A pusher motor at the tail of a survey drone must be fixed to its plastic cowl, which softens if it gets hot. This part goes between the two.

- Cowl: a 72 mm bore with a flat seat, 5 mm wide, and four M4 threads, 6 mm deep with 2 mm free behind them, on a 60 mm circle, in 11 mm bosses level with the seat.
- Motor: base 44 mm across, four M4 threads, 6 mm deep with 2 mm free behind them, on a 35 mm circle, in line with the cowl's. Its shaft end needs a free centre. Its rotor, 63 mm across, turns 5 mm off the disc, over the cowl's screws.
- Three motor leads of 5 mm come through the base on the same 35 mm circle, midway between screws, and must not chafe.
- The propeller draws cooling air through the cowl, and that air has to reach the motor.
- Thrust 118 N toward the cowl; torque 5 N m at peak.
- Screws at hand: M4 × 10; those for the cowl have button heads, 2.2 mm high.
- Yearly quantity: 120.

Metal would lead the motor's heat straight into the cowl. Phenolic laminate insulates, stays stiff when hot and can be routed from sheet, so a flat disc does the job.

It is 71.7 mm across, to drop into the 72 mm bore. At 4 mm thick, an M4 × 10 screw reaches exactly 6 mm into the threads on either side.

Eight 9 mm vents on a 27 mm radius have 509 mm² in all; the seat's edge covers 12 mm² of that, and 497 mm² lets air through. They sit to either side of the cowl's screws, with 4.7 mm of material between. Three 8 mm holes take rubber grommets for the leads, and the centre has a 16 mm hole.

Thrust acts 12.5 mm inside the outer screws: 118 × 12.5 = 1475 N mm. Between the vents 98 mm of ring remains, so the stress is 1475 / (98 × 16 / 6) = 6 MPa. The torque puts 5 / (4 × 0.03) = 42 N on each outer screw.

CAD program (FreeCAD, mm):

```python
"""Firewall. Of laminate, which keeps the motor's heat from the cowl."""

import math
import FreeCAD as App
import Part
from FreeCAD import Vector

SIDES = (1, -1)  # either side of the centre
BOND = 0.15  # play all round in the cowl's bore
CLEAR = {2.2: 2.5, 3: 3.4, 4: 4.5, 5: 5.5}  # clearance holes, to ISO 273 for the metric screws
FIREWALL_T = 4
FIREWALL_PCD = 60
COWL_BORE = 72
VENT_R = 27
VENT_D = 9
GROMMET_D = 8
MOTOR_PCD = 35


def grid(size):
    return [(i * size[0] / 2, j * size[1] / 2) for i in SIDES for j in SIDES]


def bolt_circle(d):
    return grid((d / math.sqrt(2),) * 2)


def hole(x, y, d):
    return Part.makeCylinder(d / 2, FIREWALL_T + 2, Vector(x, y, -FIREWALL_T / 2 - 1))


def screw_holes(places, size=3):
    return [hole(x, y, CLEAR[size]) for x, y in places]


PHASE_HOLES = [(MOTOR_PCD / 2, 0), (0, MOTOR_PCD / 2), (-MOTOR_PCD / 2, 0)]  # under the motor's base, well inside its rotor

holes = [hole(0, 0, 16), *screw_holes(bolt_circle(MOTOR_PCD) + bolt_circle(FIREWALL_PCD), 4), *[hole(x, y, GROMMET_D) for x, y in PHASE_HOLES]]
for i in range(8):
    angle = math.radians(22.5 + 45 * i)
    holes.append(hole(VENT_R * math.cos(angle), VENT_R * math.sin(angle), VENT_D))

disc = Part.makeCylinder(COWL_BORE / 2 - BOND, FIREWALL_T, Vector(0, 0, -FIREWALL_T / 2))
result = disc.cut(holes)
Part.show(result)
```
